Crews clip a 160 g action camera onto the nose of a quadcopter. It has two fingers, 3 mm thick and 3.2 apart, rounded to 7.5 mm radius about an M5 cross hole. It should tilt back to 45 degrees and be locked by hand key, with no loose nut to drop in a field.

Datum is the top plate's upper face, midway between the two front screws; y runs to the rear. Four M3 screws pass down through the 2.5 mm plate into columns at (±13.25, 0) and (±14.5, 38), and a driver 12 mm across must reach them from above. The plate's nose ends in two corners about 5 mm ahead of the front screws, and dips between them almost to the screws' line. The battery starts just behind the rear pair.

The worst pull is 7.8 N sideways, with the camera's mass about 35 mm above its pivot. We make 400 a year.

The camera's fingers call for three prongs: 3 mm in the middle, 3.2 mm gaps and 4.8 mm outside. An M5 screw bends the outer prongs onto the fingers, so the piece is printed in PA12 on its side and the prongs bend along their layers.

The pivot is 10.2 mm above the plate. The gaps go 7.7 mm below it to clear the rounded fingers, and their floors rise at 30 degrees to the rear, which leaves the fingers room to lean back 60. The battery doesn't leave the camera that room. At 45 degrees the top rear edge of a camera 51 mm high and 34 deep comes about 55 mm behind the pivot, and the battery starts only 28 mm behind it, so the tilt is missed by 27 mm. We ask the battery mat's designer to have the battery strapped on further back, to start at least 32 mm behind the rear screws. It then starts 57 mm behind the pivot and clears the camera by 2. It may then be no more than 144 mm long, or it meets the antenna mount at the tail, which begins about 177 mm behind those screws. Up to that length, the move also brings its weight nearer the rotors' middle, 92 mm behind them. Sideways, 7.8 N × 43 mm on a single outer prong, 4.8 × 15 mm at its root, gives about 6 MPa. The prongs also sweep out into the base on all sides.

One outer prong holds the knurled 7.5 mm barrel of a pressed-in nut, so that there is no loose nut to drop. A bore printed 0.06 mm under the barrel may not hold it: a hole in printed PA12 strays by 0.2 mm or so, which is more than that grip. So the bore is printed at 7 mm and drilled out to 7.4 before the nut is pressed in, which leaves a grip of 0.1. The base is 3.4 mm thick and follows the plate's nose. Its screw heads sit in recesses over 2.2 mm of nylon, and the prong block is cut away for the driver. The front face is scooped.

The model, in CadQuery:

```python
"""Action camera mount. Three prongs that blend into a base which follows the top plate's nose, with an arched scoop in front.

The brief's datum lies at (0, -88.5, 38.15) here; y runs to the rear in both.
"""

from math import cos, radians, sin, tan
import cadquery as cq

PLATE_T = 2.5
BRACE_T = 4
COLUMN_L = 30
BUTTON_H = 1.65
DECK_Z = BUTTON_H + BRACE_T  # where the columns under the top plate stand
TOP_Z = DECK_Z + COLUMN_L
ROOF_Z = TOP_Z + PLATE_T
M3_HOLE = 3.2
M5_HOLE = 5.3
HEAD_RECESS_D = 6.2
PLAY = 0.2
LEAD_IN = 0.4
NOSE_COLUMN = (13.25, -88.5)
NECK_COLUMN = (14.5, -50.5)
TOP_NOSE = [(0, -85.5, 14), (10.5, -92.5, 3), (15.5, -94, 1.5), (18, -87, 5), (14.5, -77, 20)]
PIVOT_Y, PIVOT_Z = -75.5, ROOF_Z + 10.2
PRONG_T, PRONG_GAP, PRONG_R, PRONG_SPAN = 3, 3.2, 7.5, 19
PRONG_EDGE_R = 1.2
PRONG_FLANKS = (160, 35)  # the ways that the front and the rear flank face, from +y
FRONT_SWEEP, REAR_SWEEP, SIDE_SWEEP = (8, 8), (5.5, 12), (4.8, 5)  # hollow blends into the base: height of the knee, radius
PRONG_TOE_Y, PRONG_HEEL_Y, PRONG_HEEL_H = -92, -56, 2.7
PRONG_FOOT_X, PRONG_FOOT_H = 14.4, 2.9
PIVOT_HEAD_D, PIVOT_HEAD_SUNK = 9, 1
GAP_SILL_Z = ROOF_Z + 8.5
FINGER_ROOM_R, FINGER_RAMP = 7.7, 30  # the gaps' floors rise to the rear, and let a camera's fingers lean back by 60 degrees
SCOOP = [(-0.5, -88.2, 12), (3, -85.6, 9), (6, -84.7, 7), (9.5, -84.4, 6)]  # a tall arched hollow in the front face: height, y of its floor, radius
ACTION_BASE_T, ACTION_EDGE_R, ACTION_FLOOR = 3.4, 0.9, 2.2
ACTION_BOSS_D, ACTION_BOSS_H, DRIVER_ROOM_D = 9, 3.9, 13.2
ACTION_BASE_TAIL = [(14.5, -60, 20), (17, -50.5, 2), (9, -50.5, 2), (0, -54, 15)]
PIVOT_NUT_D = 11.5
PIVOT_BORE_D, PIVOT_BARREL_L = 7, 3  # the bore as printed; it is drilled out to 7.4 before the nut's knurled 7.5 barrel is pressed in


def rounded(corners):
    """The face inside a ring of corners (x, y, radius)."""
    sketch = cq.Sketch().face(cq.Wire.makePolygon([cq.Vector(x, y, 0) for x, y, _ in corners], close=True))
    for x, y, r in corners:
        if r:
            sketch = sketch.vertices(cq.selectors.NearestToPointSelector((x, y, 0))).fillet(r).reset()
    return sketch


def both_sides(half):
    return [*half, *[(-x, y, r) for x, y, r in reversed(half) if x]]


def pair(*points):
    return [(side * x, y) for x, y in points for side in (1, -1)]


def flank_y(facing, z):
    """Where the prongs' flank that faces that way passes the height z."""
    return PIVOT_Y + (PRONG_R + (PIVOT_Z - z) * sin(facing)) / cos(facing)


def prong_block():
    """The prongs before their gaps are cut; front, back and sides sweep out into the base."""
    front, rear = map(radians, PRONG_FLANKS)
    apex, foot_z = PRONG_R / cos((front - rear) / 2), ROOF_Z + PRONG_FOOT_H
    crown = (PIVOT_Y + apex * cos((front + rear) / 2), PIVOT_Z + apex * sin((front + rear) / 2), PRONG_R)
    front_knee, rear_knee = ((flank_y(a, ROOF_Z + h), ROOF_Z + h, r) for a, (h, r) in ((front, FRONT_SWEEP), (rear, REAR_SWEEP)))
    side_view = rounded([(PRONG_TOE_Y, ROOF_Z, 0), (PRONG_HEEL_Y, ROOF_Z, 0), (PRONG_HEEL_Y, ROOF_Z + PRONG_HEEL_H, 0), rear_knee, crown, front_knee])
    front_view = rounded(both_sides([(PRONG_FOOT_X, ROOF_Z, 0), (PRONG_FOOT_X, foot_z, 0), (PRONG_SPAN / 2, ROOF_Z + SIDE_SWEEP[0], SIDE_SWEEP[1]),
                                     (PRONG_SPAN / 2, PIVOT_Z + 2 * PRONG_R, 0)]))
    across = cq.Workplane("XZ", origin=(0, PIVOT_Y + 3 * PRONG_R, 0)).placeSketch(front_view).extrude(6 * PRONG_R)
    return (
        cq.Workplane("YZ", origin=(-PRONG_SPAN, 0, 0))
        .placeSketch(side_view)
        .extrude(2 * PRONG_SPAN)
        .intersect(across)
        .edges()
        .filter(lambda e: abs(e.Center().x) > 1 and e.Center().z > PIVOT_Z)
        .fillet(PRONG_EDGE_R)
    )


wall_y, floor_z, far, ramp = PIVOT_Y - FINGER_ROOM_R, PIVOT_Z - FINGER_ROOM_R, 3 * PRONG_R, radians(FINGER_RAMP)
ramp_y = PIVOT_Y + FINGER_ROOM_R * tan(ramp / 2)

base = rounded(both_sides([*TOP_NOSE, *ACTION_BASE_TAIL]))
roof = cq.Workplane("XY", origin=(0, 0, ROOF_Z))
part = roof.placeSketch(base).extrude(ACTION_BASE_T).faces(">Z").edges().fillet(ACTION_EDGE_R)

driver_room = (
    cq.Workplane("XY", origin=(0, 0, ROOF_Z + ACTION_BASE_T - ACTION_EDGE_R))
    .pushPoints(pair(NOSE_COLUMN))
    .circle(DRIVER_ROOM_D / 2)
    .extrude(far)
)
over_base = cq.Workplane("XY", origin=(0, 0, ROOF_Z)).placeSketch(base).extrude(far)
part = part.union(prong_block().cut(driver_room).intersect(over_base))

arches = [
    cq.Workplane(cq.Plane((0, y - r, ROOF_Z + height), (0, -1, 0), (0, 0, 1))).circle(r).val()
    for height, y, r in SCOOP
]
part = part.cut(cq.Workplane(obj=cq.Solid.makeLoft(arches)))

bosses = (
    cq.Workplane("XY", origin=(0, 0, ROOF_Z))
    .pushPoints(pair(NECK_COLUMN))
    .circle(ACTION_BOSS_D / 2)
    .extrude(ACTION_BOSS_H)
    .edges(">Z")
    .fillet(LEAD_IN)
)
part = part.union(bosses)

slots = (
    cq.Workplane("XZ", origin=(0, PIVOT_Y, 0))
    .pushPoints(pair(((PRONG_T + PRONG_GAP) / 2, GAP_SILL_Z + far / 2)))
    .slot2D(far, PRONG_GAP, 90)
    .extrude(far)
)
part = part.cut(slots)

finger_room = rounded([(wall_y, PIVOT_Z + far, 0), (wall_y, floor_z, PRONG_R), (ramp_y, floor_z, PRONG_R),
                       (ramp_y + far, floor_z + far * tan(ramp), 0)])
for x in (PRONG_T / 2, -PRONG_T / 2 - PRONG_GAP):
    part = part.cut(cq.Workplane("YZ", origin=(x, 0, 0)).placeSketch(finger_room).extrude(PRONG_GAP))

pivot_head = cq.Workplane("YZ", origin=(PIVOT_HEAD_SUNK - PRONG_SPAN / 2, PIVOT_Y, PIVOT_Z)).circle(PIVOT_HEAD_D / 2).extrude(-far)
pivot_hole = cq.Workplane("YZ", origin=(-far, PIVOT_Y, PIVOT_Z)).circle(M5_HOLE / 2).extrude(2 * far)
nut_side = cq.Plane((PRONG_SPAN / 2, PIVOT_Y, PIVOT_Z), (0, 1, 0), (1, 0, 0))
pivot_nut = cq.Workplane(nut_side).circle(PIVOT_NUT_D / 2 + PLAY).extrude(far)
pivot_bore = cq.Workplane(nut_side).circle(PIVOT_BORE_D / 2).extrude(-(PIVOT_BARREL_L + PLAY))
part = part.cut(pivot_head).cut(pivot_hole).cut(pivot_nut).cut(pivot_bore)

result = (
    part.copyWorkplane(cq.Workplane("XY", origin=(0, 0, ROOF_Z + ACTION_BOSS_H)))
    .pushPoints(pair(NOSE_COLUMN, NECK_COLUMN))
    .cboreHole(M3_HOLE, HEAD_RECESS_D, ACTION_BOSS_H - ACTION_FLOOR)
)
```
